A drone carries 16 kg of pesticide in a tank that hangs through its frame. From the aircraft's centre at ground level (y aft, z up), the frame's window spans x = ±144 and y = -120 to 84 mm. The tank rests on 4 mm seats on the deck at z = 607.5, with M5 screws at x = ±163, y = -90 and 52.

Above the deck it has y = -138 to 84, where the fuel tank begins; below z = 500 it may reach forward under the cowl to y = -190 and down to z = 310. Fuel tank and cowl are fitted after it; an engine unit 26 mm high already stands on the deck from y = 128. Four 6 mm hoses must rise near the centreline under it. It needs an 80 mm filling opening, an entry for a 380 mm level probe and low outlets for fittings in 16 mm holes. Crews lift it by hand, and 100 are made yearly.

The volume has to come from above and below the frame, so a wide head, 356 by 200 mm, sits on the deck over two deep sumps. They reach forward to y = -183, beyond the window. Their foot is 200 mm long and passes the 204 mm window; with fuel tank and cowl off, the tank is lowered in 65 mm aft of its place, slid forward 28 mm above its seats, which clears the engine unit, and set down. Crews must take both off again to lift it out: the foot needs 63 mm of travel, and behind the head only 6 mm are free.

Between the sumps a 104 mm tunnel lets the hoses rise. Each sump has its own outlet in the floor, at z = 324.

HDPE resists the chemicals. I mould it rotationally with a 3 mm wall: the tool is cheap for 100 a year and the hollow comes out in one piece. Most inner corners are well rounded so that the melt runs round them. The one where the sumps leave the head's underside has a 6 mm radius on its outer face: if it were sharp, the wall would come out thin just where the load hangs. The radius still clears the window's edge by 3 mm.

A mound tilted 30° carries a 96 mm opening for a welded neck, and a 38 mm opening takes the probe's neck. Four finger recesses under the shoulders make it liftable, and marks sunk into the +x side, 0.54 L apart, show the filling from about 13 to 15.7 L. Holes of 7 mm take sealed rivet nuts for the screws.

The part in CadQuery (millimetres):

```python
"""Spray tank."""

import cadquery as cq

ARM_Z = 580
PLATE_T = 2.5
FRAME_GAP = 50
DECK_Z = ARM_Z + FRAME_GAP / 2 + PLATE_T  # face of the top plate
TANK_WINDOW = (-144, 144, -120, 84)
TANK_WALL, TANK_Z, TANK_TOP, TANK_BOTTOM = 3, DECK_Z + 4, 712, 324
TANK_HALF, TANK_Y, SUMP_HALF, SUMP_Y, SUMP_TOP, TUNNEL = 178, (-122, 78), 140, (-183, 17), 496, (52, 392)
NECK_AT = (70, -4, 713)
NECK_TILT = 30
NECK_D = 108
NECK_FROM = 42
PLATEAU = [(-148, -36), (-70, -86), (44, -86), (84, -40), (84, 30), (60, 48), (-148, 48)]
PLATEAU_H = 3
PROBE_AT = (-108, -4)
PROBE_NECK_D = 50
GRIP_X, GRIPS, GRIP_TOP = 152, [(-72, -32), (-8, 32)], 630  # finger recesses under the tank's shoulders
TANK_SCREWS, OUTLETS = [(163, -90), (163, 52)], [(96, -110), (-96, -110)]
TANK_NUT_HOLE = 7
NECK_BLEND = 3
SUMP_BLEND = 6  # where the sumps leave the head's underside
PORT_HOLE = 16


def both_sides(points):
    return [(side * x, y) for side in (1, -1) for x, y in points]


NECK = cq.Location(NECK_AT, (0, 1, 0), NECK_TILT)


def holes(points, d, z0, z1):
    return cq.Workplane("XY", origin=(0, 0, z0)).pushPoints(points).circle(d / 2).extrude(z1 - z0)


def brick(x0, x1, y0, y1, z0, z1, r=0, inset=0):
    """A block between these faces, with all edges rounded; inset gives the same shape a wall further in."""
    block = cq.Workplane("XY", origin=(x0 + inset, y0 + inset, z0 + inset)).box(
        x1 - x0 - 2 * inset, y1 - y0 - 2 * inset, z1 - z0 - 2 * inset, centered=False
    )
    return block.edges().fillet(r - inset) if r else block


def turned(profile):
    """The piece that this (radius, z) profile gives on the lathe."""
    return cq.Workplane("XZ").polyline(profile).close().revolve(360, (0, 0, 0), (0, 1, 0))


def normals(solid, edge):
    """The normals of the faces that meet at the middle of this edge."""
    middle = edge.positionAt(0.5)
    return [face.normalAt(middle) for face in edge.ancestors(solid, "Face").Faces()]


def blended(body, wall):
    """Blends the mound into the top. Inside, the melt runs round each hollow edge in an arc and gathers in the corners."""
    def sharp(solid, hollow, above=0):
        edges = []
        for edge in solid.Edges():
            middle = edge.positionAt(0.5)
            if middle.z <= above:
                continue
            sides = normals(solid, edge)
            if len(sides) == 2:
                a, b = sides
                if a.dot(b) < 0.85 and solid.isInside(middle + (a - b).normalized() * 0.3) == hollow:
                    edges.append(edge)
        return edges

    solid = body.solids().val()
    mound = sharp(solid, True, above=TANK_TOP - 20)
    if mound:
        solid = solid.fillet(NECK_BLEND + wall, mound)
    if wall:
        for hollow, r in ((True, wall), (False, 1.2)):
            edges = sharp(solid, hollow)
            if edges:
                solid = solid.fillet(r, edges)
    return cq.Workplane(obj=solid)


def spray_tank_body(wall=0):
    """The spray tank's outside, or with wall its inside."""
    (y0, y1), (s0, s1) = TANK_Y, SUMP_Y
    head = brick(-TANK_HALF, TANK_HALF, y0, y1, TANK_Z, TANK_TOP - PLATEAU_H, inset=wall)
    head = head.edges("|Z or >Z").fillet(28 - wall)
    head = head.faces("<Z").edges().fillet(8 - wall)

    # two sumps with a tunnel between them, reaching forward under the cowl
    half, high = TUNNEL[0] + wall, TUNNEL[1] + wall
    x, z0, z1 = SUMP_HALF - wall, TANK_BOTTOM + wall, TANK_Z + 30
    shelf_y, shelf_z = TANK_WINDOW[2] + 5 + wall, SUMP_TOP - wall
    sump = (
        cq.Workplane("XZ", origin=(0, s1 - wall, 0))
        .polyline([(-x, z0), (-half, z0), (-half, high), (half, high), (half, z0), (x, z0), (x, z1), (-x, z1)])
        .close()
        .extrude(s1 - s0 - 2 * wall)
        .cut(brick(-200, 200, s0 - 1, shelf_y, shelf_z, z1))
    )

    def hollow(edge):
        c = edge.Center()
        in_tunnel = abs(c.z - high) < 0.01 and abs(abs(c.x) - half) < 0.01
        return in_tunnel or (abs(c.z - shelf_z) < 0.01 and abs(c.y - shelf_y) < 0.01)

    sump = sump.edges().filter(hollow).fillet(22 + wall)
    solid = sump.solids().val()

    def sharp(edge):
        sides = normals(solid, edge)
        return edge.Center().z < z1 - 1 and len(sides) == 2 and sides[0].dot(sides[1]) < 0.5

    sump = sump.edges().filter(sharp).fillet(24 - wall)

    body = head.union(sump)
    # From the rear edge the blend runs on round the sumps; a sharp corner would mould thin where the load hangs
    rear = cq.selectors.NearestToPointSelector((0, s1 - wall, TANK_Z + wall))
    body = body.edges(rear).fillet(SUMP_BLEND + wall)

    plateau = cq.Sketch().polygon([*PLATEAU, PLATEAU[0]]).vertices().fillet(14)
    body = body.union(
        cq.Workplane("XY", origin=(0, 0, TANK_TOP - PLATEAU_H - wall))
        .placeSketch(plateau)
        .extrude(PLATEAU_H, taper=68)
    )
    grips = cq.Workplane()
    for side in (1, -1):
        for grip in GRIPS:
            grips.add(brick(*sorted((side * GRIP_X, side * 200)), *grip, 590, GRIP_TOP, 7, -wall))
    body = body.cut(grips)

    # the mound under the lid
    r = NECK_D / 2 - 0.5 - wall
    mound = turned([(0, -48), (68 - wall, -48), (r, 35), (r, NECK_FROM - wall), (0, NECK_FROM - wall)])
    body = body.union(cq.Workplane(obj=mound.val().moved(NECK)))
    return blended(body, wall)


NECK_BORE = NECK_D - 12
PROBE_BORE = PROBE_NECK_D - 12


def make_spray_tank():
    neck_bore = holes([(0, 0)], NECK_BORE, NECK_FROM - 5, NECK_FROM)
    openings = (
        cq.Workplane(obj=neck_bore.val().moved(NECK))
        .add(holes([PROBE_AT], PROBE_BORE, TANK_TOP - 5, TANK_TOP))
        .add(holes(both_sides(TANK_SCREWS), TANK_NUT_HOLE, TANK_Z, TANK_Z + 5))
        .add(holes(OUTLETS, PORT_HOLE, TANK_BOTTOM, TANK_BOTTOM + 5))
        .add(tank_ticks())
    )
    return spray_tank_body().cut(spray_tank_body(TANK_WALL)).cut(openings)


def tank_ticks():
    """The filling marks on the +x side, 8 mm or about 0.54 L apart."""
    ticks = cq.Workplane("YZ", origin=(TANK_HALF - 0.5, 0, 0))
    for y, long in ((-22, 9), (-58, 6), (14, 6)):
        ticks = ticks.pushPoints([(y, z + 1) for z in range(640, 684, 8)]).rect(2 * long, 2).extrude(1.5)
    return ticks


result = make_spray_tank()
```
